A drone's weather sensors stand on a post above its rotors. Heights are from the post's lower end; angles are seen from above.

- Bottom: a nose piece with a 26.1 mm tenon is glued 16 mm deep and secured by one 2.9 mm screw at 8 mm, 120°.
- Foot on the hatch: bore 28.2 mm, from 73 to 113 mm. An M3 cross bolt passes at 104.9 mm, 0°. Rain inside must leave through the foot's 3.2 mm drains at 84.9 mm, 90°. A 2 mm foam plug, bedded in sealant round the leads with its top at 83.3 mm, keeps it from running further down.
- Top: the sensor adapter's shoulder is at 561 mm. Its 28.2 mm bore reaches down 36 mm, with an M3 cross bolt 26 mm below the shoulder, 90°.

Two 3 mm sensor leads run inside, with loose turns of slack. The sensor head weighs 0.2 kg; a hard landing pulls it sideways with 10 N, 54 mm above the shoulder. Every gram sits high up. Outdoors; 60 a year.

Both bores ask for 28 mm outside, and the leads want a wide inside, so this is a plain tube: 28 × 0.8 mm in 6061-T6, sawn to 561 mm, drilled and painted. It weighs 68 mm² × 561 mm × 2.7 g/cm³ = 104 g.

The 26.4 mm bore leaves 0.15 mm of glue round the tenon and room for the coiled slack.

Bending is worst near the foot. At the drain holes it is 10 N × 530 mm = 5.3 N m. With the holes at the stressed edge the section modulus is 384 mm³, which gives 14 MPa. The thin wall is therefore strong enough, and a thicker one would add mass high up.

Three 3.2 mm holes go right through: drain, foot bolt and adapter bolt, at 84.9, 104.9 and 535.2 mm. The nose's screw needs one wall only, so its 3 mm hole is drilled from the 120° side. All the holes are square to the axis, so a simple stop and an indexed clamp locate them.

The model, in build123d:

```python
"""Mast."""

from build123d import *

PIN_HOLE = 3.2
WALL = 1.4
BELLY = -38
CROWN = 124
PLATE, THICK_PLATE, BAY = 1.2, 4, 50
BACKING_Z = BELLY + WALL
DECK_Z = BACKING_Z + THICK_PLATE
DECK_TOP = DECK_Z + PLATE
TRAY_Z = DECK_TOP + BAY
TRAY_TOP = TRAY_Z + PLATE
POD_HOLE = 3
MAST_D, MAST_WALL, MAST_TURN = 28, 0.8, -120
STEP_FLOOR = 6
NOSE_L = 20
NOSE_SCREW_Z = 8
WEEP_Z = 12
CONTACT_H = 6
FOOT_PIN_Z = 32
FOOT_Z = CROWN + 0.7
STATION_Z = 617
ADAPTER_FLANGE = 4
ADAPTER_PIN_Z = -30
NOSE_Z = TRAY_TOP + STEP_FLOOR + CONTACT_H  # the nose piece's lower end, in the drone's own heights
MAST_Z = NOSE_Z + NOSE_L
MAST_L = STATION_Z - ADAPTER_FLANGE - MAST_Z
ON_FLOOR = (Align.CENTER, Align.CENTER, Align.MIN)


def radial(angle, r, z):
    """A place on a cylinder, z pointing outward."""
    return Rot(0, 0, angle) * Pos(r, 0, z) * Rot(0, 90, 0)


MAST_HOLES = [radial(angle, MAST_D / 2, z - MAST_Z) for angle, z in ((90, FOOT_Z + WEEP_Z), (0, FOOT_Z + FOOT_PIN_Z), (90, STATION_Z + ADAPTER_PIN_Z))]
NOSE_SCREW = radial(-MAST_TURN, MAST_D / 2, NOSE_SCREW_Z)

with BuildPart() as mast:
    Cylinder(MAST_D / 2, MAST_L, align=ON_FLOOR)
    Hole(MAST_D / 2 - MAST_WALL)
    with Locations(*MAST_HOLES):
        Hole(PIN_HOLE / 2, MAST_D + 1)
    with Locations(NOSE_SCREW):
        Hole(POD_HOLE / 2, 3)

result = mast.part
```
